A bundle of leads and air tubes runs down the axis of a robot's first joint and twists ±225° below this point. Above the joint it must be held still. Datum: the bundle's axis and the top of a guard sheet; sizes in mm.

- Bundle: Ø24, vertical.
- Hold it 68 above the sheet, with a nylon cable tie 4.8 wide that mustn't slip up or down.
- Fixing: two M4 threads under the sheet, 26 from the axis and 11.5 to each side.
- The housing's roof is 125 above the sheet. A hatch in it, 96 x 104, opens over the bundle.
- Allow for a pull of 20 N in any direction at the tie.
- The tie is cut and renewed in service, so a tool must reach it.
- Dry, indoors; 600 a year.

One bend is enough: a foot for the two screws and an upright that touches the bundle 12 mm from its axis. It is laser-cut from 2 mm S235 and zinc-plated.

The upright is 75 mm high. It narrows from 32 mm near the foot to 10 mm below the tie, as the bending moment falls. At 68 mm a waist 7 mm wide and 5.2 mm high takes the 4.8 mm strap and keeps it from sliding. The tie stands in the open above the sheet, where cutters reach it through the hatch.

The foot is 19 mm long with a fork 11 mm wide between its screws. The two legs are weakest at their screw holes, where 6 mm of width is left in each: 20 N at 68 mm is 1.36 N·m, or 170 MPa. S235 yields at 235 MPa. The bend has a 2 mm inside radius, equal to the sheet.

CAD program (CadQuery, mm):

```python
"""Base tie bracket. Its origin lies on top of the sheet, on the upright's face toward the bundle, whose axis is at x = -12."""

import cadquery as cq

THREAD = {3: (0.5, 2.5, 3.4), 4: (0.7, 3.3, 4.5), 5: (0.8, 4.2, 5.5), 6: (1, 5, 6.6), 8: (1.25, 6.8, 9), 10: (1.5, 8.5, 11)}  # pitch, tap drill, clearance hole


def paired(*places):
    """Each place and its mirror image across the x axis."""
    return [(x, side * y) for x, y in places for side in (-1, 1)]


TIE_T, TIE_W, TIE_WAIST, TIE_TIP, TIE_HEEL = 2, 10, 7, 7, 10
TIE_FOOT_L, TIE_FOOT_W, TIE_HOLE, TIE_SPAN, TIE_FORK_X, TIE_FORK_W = 19, 32, 14, 23, 8.5, 11  # a shorter bracket shares this foot, and its fork straddles a screw's head
BASE_TIE = dict(z=68, aside=0)
STRAP_NOTCH = 5.2


def clear(m):
    return THREAD[m][2]


def tie_upright(z, aside):
    """The corners (y, z) of a tie bracket's upright. Its finger has a waist for the cable tie, and points up or aside."""
    half, heel, notch = TIE_W / 2, TIE_FOOT_W / 2, STRAP_NOTCH / 2
    side = [(half, -TIE_TIP), (half, -notch), (TIE_WAIST / 2, -notch), (TIE_WAIST / 2, notch), (half, notch), (half, TIE_TIP)]
    finger = side + [(-across, along) for across, along in side[::-1]]
    if aside:
        finger = [(heel, z - half), *[(aside + along, z - across) for across, along in finger[1:-1]], (0, z + half)]
    else:
        finger = [(heel, TIE_HEEL), *[(across, z + along) for across, along in finger]]
    return [(heel, 0), *finger, (-heel, TIE_HEEL), (-heel, 0)]


tie = BASE_TIE

top, wide = tie["z"] + TIE_TIP, TIE_FOOT_W + tie["aside"]
upright = cq.Workplane("YZ").polyline(tie_upright(**tie)).close().extrude(TIE_FOOT_L)
fork = cq.Workplane("XY").box(TIE_FOOT_L, TIE_FORK_W, TIE_T, centered=(False, True, False)).translate((TIE_FORK_X, 0, 0))
holes = cq.Workplane("XY").pushPoints(paired((TIE_HOLE, TIE_SPAN / 2))).circle(clear(4) / 2).extrude(TIE_T)

bracket = (
    cq.Workplane("XZ")
    .moveTo(0, top)
    .lineTo(0, 2 * TIE_T)
    .tangentArcPoint((2 * TIE_T, 0), relative=False)
    .lineTo(TIE_FOOT_L, 0)
    .lineTo(TIE_FOOT_L, TIE_T)
    .lineTo(2 * TIE_T, TIE_T)
    .tangentArcPoint((TIE_T, 2 * TIE_T), relative=False)
    .lineTo(TIE_T, top)
    .close()
    .extrude(wide, both=True)
    .intersect(upright)
    .cut(fork)
    .cut(holes)
)

result = bracket
```
